This is the seamless housing of a fanless high-voltage supply, wiped with isopropanol; 300 are needed a year and there is no money for a die. From the centre of its underside (x across, y rearward, z up, mm), it takes a 144 x 222 lid at z 101 on M4 screws at 127 x 205, and a baseplate on M3 screws at 70 x 184 that pull with 157 N in all; M3 seats at z 9 carry internal units at (±53, -82), (±41, -26) and (±55.5, 16 and 76), the units needing 126 mm of width up to z 99. A DA-15 plug sits at x 0, z 24.7 with its flange against y -108 and 6.4 long jackpost studs at 33.32 pitch, and the rear wall takes three 3/8-32 jacks with 8 long bushes at x -28, 0 and 28, z 82, and an M4 earth stud at x 0, z 62.

The sides must have no seams and a die is ruled out, so I sand cast the box in A356 and mill only the mating faces and holes. The outside has 1° of draft and the inside 1.5°. The front and side walls are 4 mm at half height and the floor is 4 mm.

Corner columns hold the M4 threads, 10 mm deep. Twelve 9 mm bosses rise to z 9, four of them for the baseplate, so all M3 threads get 9 mm of metal and one milling level.

The plug's flange, washer and nut need 3 mm of the 6.4 mm stud. I therefore mill a flat inside the front wall that leaves 1.7 mm at the plug's centre. The rear wall is 6 mm, which gives stock to face it inside and out. That leaves 1.9 mm under the jacks and earth stud, with parallel faces in spite of the draft. Each jack hole has a flat against turning.

The part in build123d (millimetres):

```python
"""Body."""

from math import radians, tan
from build123d import *

WIDTH, HEIGHT, CORNER_R, FOOT_R, RIM_CHAMFER, DRAFT = 144, 101, 6, 3.5, 0.4, 1
DEPTH, FLOOR_R, COLUMN, COLUMN_R = 222, 3, 14.5, 5
WALL, REAR_WALL, INNER_DRAFT = 4, 6, 1.5  # at half height, thickening toward the floor
BOSS_D, BOSS_TOP, BOSS_DRAFT = 9, 9, 3  # floor bosses, tapped through
SEAT_H, SEAT_R = 20, 20  # flats milled inside the end walls
M3 = 3
M4 = 4
M4_CLEAR = 4.5
LID_INSET, LID_THREAD_L, LID_DRILL_D, LID_DRILL_L = 8.5, 10, 3.3, 12.5  # screws
PLUG_Y, PLUG_Z, PLUG_SEAT_W = -108, 24.7, 42
D_W, D_H, D_ANGLE = 20.05, 3.16, 10  # between the centres of the D's corners
CUTOUT_R = 3.7
POST_PITCH = 33.32
POST_HOLE = 3.1
REAR_IN, REAR_OUT, SPOT_D = 106.8, 108.7, 14
JACK_Z, JACK_PITCH, JACK_HOLE, JACK_FLAT, JACK_SEAT_W = 82, 28, 9.7, 4, 72
EARTH_Z = 62
EARTH_SEAT_W = 16
BOARD_INSET = 5
CONTROL_W = 116
CONTROL_Y = -54
STANDOFF_Y = 56
SHIELD_Y = -16
FOOT_HOLE_X = 41
FOOT_HOLE_Y = -10
CUP_Y = 46
EAR_X = 111
EAR_Y = 60


def corners(dx, dy, y=0):
    return [(i * dx / 2, y + j * dy / 2) for i, j in ((-1, -1), (1, -1), (1, 1), (-1, 1))]


def lean(z):
    """How far the drafted wall stands inside the rim at a height."""
    return (HEIGHT - z) * tan(radians(DRAFT))


LID_HOLES = corners(WIDTH - 2 * LID_INSET, DEPTH - 2 * LID_INSET)
BASE_HOLES = corners(70, 184)
CONTROL_HOLES = corners(CONTROL_W - 2 * BOARD_INSET, STANDOFF_Y)
STANDOFF_HOLES = [(x, CONTROL_Y + y) for x, y in CONTROL_HOLES[:2]]
FOOT_HOLES = [(-FOOT_HOLE_X, FOOT_HOLE_Y), (FOOT_HOLE_X, FOOT_HOLE_Y)]
SHIELD_HOLES = [(x, SHIELD_Y + y) for x, y in FOOT_HOLES]
CUP_HOLES = corners(EAR_X, EAR_Y, CUP_Y)
BOSSES = BASE_HOLES + STANDOFF_HOLES + SHIELD_HOLES + CUP_HOLES
POSTS = [(-POST_PITCH / 2, 0), (POST_PITCH / 2, 0)]
JACKS = [(-JACK_PITCH, JACK_Z), (0, JACK_Z), (JACK_PITCH, JACK_Z)]


def d_outline(radius):
    with BuildSketch() as outline:
        Trapezoid(D_W, D_H, 90 - D_ANGLE, rotation=180)
        offset(amount=radius)
    return outline.sketch


def jack_outline(d):
    """A circle with the flat that keeps a jack from turning."""
    with BuildSketch() as outline:
        Circle(d / 2)
        with Locations((0, JACK_FLAT + d - JACK_HOLE / 2)):
            Rectangle(d, d, mode=Mode.SUBTRACT)
    return outline.sketch


def upright_faces(part):
    return part.faces().filter_by(lambda face: abs(face.normal_at().Z) < 0.001)


def body_outside(stock=0):
    with BuildPart() as block:
        with BuildSketch():
            RectangleRounded(WIDTH, DEPTH, CORNER_R)
        extrude(amount=HEIGHT + stock)
        draft(upright_faces(block), Plane.XY.offset(HEIGHT), -DRAFT)
        fillet(block.edges().group_by(Axis.Z)[0], FOOT_R)
    return block.part


def body_inside(stock=0):
    """The hollow between walls, corner columns and floor bosses."""
    with BuildPart() as hollow:
        with BuildSketch(Plane.XY.offset(WALL)) as plan:
            with Locations((0, (WALL - REAR_WALL) / 2)):
                Rectangle(WIDTH - 2 * WALL - lean(0), DEPTH - WALL - REAR_WALL - lean(0))
            with Locations(plan.vertices()):
                Rectangle(2 * (COLUMN - WALL), 2 * (COLUMN - WALL), mode=Mode.SUBTRACT)
            fillet(plan.vertices(), COLUMN_R)
        extrude(amount=HEIGHT + stock - WALL)
        draft(upright_faces(hollow), Plane.XY.offset(HEIGHT / 2), -INNER_DRAFT)
        with BuildSketch(Plane.XY.offset(WALL)), Locations(BOSSES):
            Circle(BOSS_D / 2)
        extrude(amount=BOSS_TOP + stock - WALL, taper=BOSS_DRAFT, mode=Mode.SUBTRACT)
        fillet(hollow.edges().group_by(Axis.Z)[0], FLOOR_R)
    return hollow.part


with BuildPart() as body:
    add(body_outside())
    add(body_inside(), mode=Mode.SUBTRACT)
    chamfer(body.faces().sort_by(Axis.Z)[-1].outer_wire().edges(), RIM_CHAMFER)
    for y, z, width in ((PLUG_Y + SEAT_R, PLUG_Z, PLUG_SEAT_W), (REAR_IN - SEAT_R, JACK_Z, JACK_SEAT_W),
                        (REAR_IN - SEAT_R, EARTH_Z, EARTH_SEAT_W)):
        with BuildSketch(Plane.XY.offset(z)), Locations((0, y)):
            SlotCenterToCenter(width, 2 * SEAT_R)
        extrude(amount=SEAT_H / 2, both=True, mode=Mode.SUBTRACT)
    with BuildSketch(Plane.XZ.offset(-PLUG_Y)), Locations((0, PLUG_Z)):
        add(d_outline(CUTOUT_R))
        with Locations(POSTS):
            Circle(POST_HOLE / 2)
    extrude(amount=WALL, mode=Mode.SUBTRACT)
    with BuildSketch(Plane.XZ.offset(-REAR_IN)):
        with Locations(JACKS):
            add(jack_outline(JACK_HOLE))
        with Locations((0, EARTH_Z)):
            Circle(M4_CLEAR / 2)
    extrude(amount=-WALL, mode=Mode.SUBTRACT)
    with BuildSketch(Plane.XZ.offset(-REAR_OUT)), Locations(*JACKS, (0, EARTH_Z)):
        Circle(SPOT_D / 2)
    extrude(amount=-WALL, mode=Mode.SUBTRACT)
    with Locations(Plane.XY.offset(BOSS_TOP)), Locations(BOSSES):
        Hole(M3 / 2, BOSS_TOP)
    with Locations(Plane.XY.offset(HEIGHT)), Locations(LID_HOLES):
        Hole(M4 / 2, LID_THREAD_L)
        Hole(LID_DRILL_D / 2, LID_DRILL_L)

result = body.part
```
